If the control signal is missing, a fitter must still be able to open an air-driven valve. This part lifts the pilot plunger by hand with a screwdriver. Heights are in mm from the plunger's axis, which crosses the override's at right angles.
- Plunger: 8 diameter. Its face rests on a nozzle 0.3 in front of the override's axis and must be lifted the full 1.2. The nozzle is up to 2 in radius.
- Housing: a bore from 4.94 at 5.3 up to 5.22 at the outer face, 20 up. Below 5.3 it is 3.6.
- A fixed 1.5 pin crosses beside the shaft at 12.5, its centre 2.17 from the shaft's axis. It should hold the override in and stop it at off and on, a quarter turn apart.
- Air at 8 bar must not leak past, and pushes outward with 0.8 × π × 2.5² = 16 N.
- The head shows off or on, and gets hosed down.
- One per valve, 6,000 a year.

A slim part with grooves and a 3 mm tip is quick to turn in C360 brass, and nickel plating protects the exposed head.

The tip is half of a 3 mm round. At off, its flat lies on the override's axis, 0.3 mm short of the plunger. A quarter turn brings its edge 1.5 mm forward, which lifts the plunger 1.5 - 0.3 = 1.2 mm. The tip ends 2.3 mm from the plunger's axis, so it stays clear of the nozzle.

At 12.5 mm up, a notch 1.8 mm wide has two flats at right angles, each 1.4 mm from the axis, with a round corner between them. The corner passes the pin, and each flat stops against it. The notch's sides hold the override in against the 16 N.

An O-ring of 1 mm cord in a 3.4 mm groove seals the 4.84 mm shaft, squeezed by about a fifth. The 8 mm head has a slot 1 mm wide that lies across the solenoid valve when off and along it when on.

The part in FreeCAD (millimetres):

```python
"""Override."""

import math

import FreeCAD as App
import Part
from FreeCAD import Vector

X = Vector(1, 0, 0)
Z = Vector(0, 0, 1)
BLOCK_H = 40
OVERRIDE_X = 50
NOZZLE_X = 50.3
PLUNGER_LIFT = 1.2
OVERRIDE_D, OVERRIDE_HEAD, OVERRIDE_TOP, OVERRIDE_TIP, OVERRIDE_NECK, OVERRIDE_SLOT = 5, 8, BLOCK_H / 2 + 2, 2.3, 5.5, 1
OVERRIDE_TIP_R = NOZZLE_X + PLUNGER_LIFT - OVERRIDE_X
OVERRIDE = [(OVERRIDE_TIP_R, OVERRIDE_TIP), (OVERRIDE_TIP_R, OVERRIDE_NECK), (2.1, OVERRIDE_NECK), (OVERRIDE_D / 2 - 0.08, OVERRIDE_NECK + 0.6), (OVERRIDE_D / 2 - 0.08, BLOCK_H / 2),
            (OVERRIDE_HEAD / 2, BLOCK_H / 2), (OVERRIDE_HEAD / 2, OVERRIDE_TOP)]
OVERRIDE_SEAL, OVERRIDE_KEEP = (3.4, 9, 1.4), (2.8, 12.5, 1.8)  # root diameter, middle, width


def revolved(points):
    """Revolves a closed (radius, height) outline about the Z axis."""
    outline = [Vector(r, 0, z) for r, z in points]
    half = Part.Face(Part.makePolygon(outline + outline[:1]))
    return half.revolve(Vector(0, 0, 0), Z, 360)


def turned(profile):
    return revolved([(0, profile[0][1]), *profile, (0, profile[-1][1])])


def grooved(shape, *grooves):
    for d, z, width in grooves:
        shape = shape.cut(revolved([(d / 2, z - width / 2), (d + 5, z - width / 2), (d + 5, z + width / 2), (d / 2, z + width / 2)]))
    return shape


part = grooved(turned(OVERRIDE), OVERRIDE_SEAL)

# two flats meet the keeper pin, a quarter turn apart
keep_d, keep_z, keep_width = OVERRIDE_KEEP
r = keep_d / 2
z = keep_z - keep_width / 2
corner = Part.Arc(Vector(0, r, z), Vector(-r * math.sqrt(0.5), r * math.sqrt(0.5), z), Vector(-r, 0, z)).toShape()
sides = Part.makePolygon([Vector(-r, 0, z), Vector(-r, -OVERRIDE_HEAD, z), Vector(OVERRIDE_HEAD, -OVERRIDE_HEAD, z), Vector(OVERRIDE_HEAD, r, z), Vector(0, r, z)])
core = Part.Face(Part.Wire([corner, *sides.Edges])).extrude(Z * keep_width)
part = part.cut(Part.makeCylinder(OVERRIDE_D, keep_width, Vector(0, 0, z)).cut(core))

# the half-round tip lifts the plunger
part = part.cut(Part.makeBox(OVERRIDE_D, OVERRIDE_D, OVERRIDE_NECK, Vector(0, -OVERRIDE_D / 2, 0)))
part = part.cut(Part.makeBox(OVERRIDE_SLOT, 2 * OVERRIDE_HEAD, 2 * OVERRIDE_SLOT, Vector(-OVERRIDE_SLOT / 2, -OVERRIDE_HEAD, OVERRIDE_TOP - OVERRIDE_SLOT)))

result = part.removeSplitter()
Part.show(result)
```
